- The hinge on which a toy robot's body rocks over its gearbox: 4 degrees each way, 93 times a minute.
- Along its axis, from the rear lug's outer face: rear lug of the body 0 to 2.1 mm, gearbox 2.4 to 19.4 mm, front lug 19.8 to 21.9 mm.
- Holes: 2.95 mm in the plastic lugs, 3.2 mm in the plastic gearbox.
- It goes in from behind, through a notch 5.6 mm wide whose floor lies 2.8 mm below the axis.
- It must not work loose; later the shells hide it.
- A child may pull the legs from the body with 70 N; they hang 1.6 mm behind the rear lug.
- Indoors, dry. 100,000 a year.

A headed pin of C10C wire does this in one piece. Cold heading makes it quickly and without chips, and nickel keeps it from rusting.

The shank is 3.0 mm across. It is tight in the 2.95 mm lugs and free in the 3.2 mm gearbox, so the pin rocks with the body and the gearbox turns on smooth steel. A plain shank can work loose, though: only the 0.05 mm press keeps it from backing out, a moulded hole can vary by as much, and the plastic creeps. So a straight knurl, 3.15 mm across, is rolled on from 0.3 to 1.8 mm under the head. It is 0.2 mm larger than the rear lug's hole, and still 0.15 mm larger if that hole comes out 0.05 mm wide, so its ridges bite. It ends 0.6 mm short of the gearbox. A 70 N pull on the legs acts behind the rear lug and loads the pin there with about 80 N: 80 N / 7.1 mm² = 11 MPa in shear. Strength is no issue.

The head is 5 mm across and 1.2 mm thick. It stops the pin at the rear lug and still passes the notch, with 0.3 mm left on each side and below.

The shank is 24 mm long, so it reaches about 2 mm beyond the front lug, and its chamfered end lies clear of the bearing length. The 0.3 mm chamfer helps it find the second lug.

CAD program (FreeCAD, mm):

```python
"""Pivot pin. z = 0 is the underside of the head."""

import FreeCAD as App
import Part
from FreeCAD import Vector

LEAD_IN = 0.3
PIVOT_D = 3
PIVOT_L = 24
PIVOT_HEAD = (5, 1.2)
PIVOT_KNURL = (3.15, 0.3, 1.8)  # across the ridges, and where it starts and ends under the head
RIDGES, RIDGE_R = 24, 0.15  # each is the corner of a square, this far from its middle

pin_r = PIVOT_D / 2
head_r, head_h = PIVOT_HEAD[0] / 2, PIVOT_HEAD[1]
profile = Part.makePolygon([
    Vector(0, 0, -PIVOT_L),
    Vector(pin_r - LEAD_IN, 0, -PIVOT_L),
    Vector(pin_r, 0, -PIVOT_L + LEAD_IN),
    Vector(pin_r, 0, 0),
    Vector(head_r, 0, 0),
    Vector(head_r, 0, head_h - LEAD_IN),
    Vector(head_r - LEAD_IN, 0, head_h),
    Vector(0, 0, head_h),
    Vector(0, 0, -PIVOT_L),
])
pin = Part.Face(profile).revolve(Vector(0, 0, 0), Vector(0, 0, 1), 360)

# The straight knurl that bites into the rear lug
across, start, end = PIVOT_KNURL
middle = across / 2 - RIDGE_R
square = Part.makePolygon([
    Vector(middle + RIDGE_R, 0, -end),
    Vector(middle, RIDGE_R, -end),
    Vector(middle - RIDGE_R, 0, -end),
    Vector(middle, -RIDGE_R, -end),
    Vector(middle + RIDGE_R, 0, -end),
])
ridge = Part.Face(square).extrude(Vector(0, 0, end - start))
ridges = [
    ridge.rotated(Vector(0, 0, 0), Vector(0, 0, 1), i * 360 / RIDGES)
    for i in range(RIDGES)
]
pin = pin.multiFuse(ridges).removeSplitter()

result = pin
Part.show(result)
```
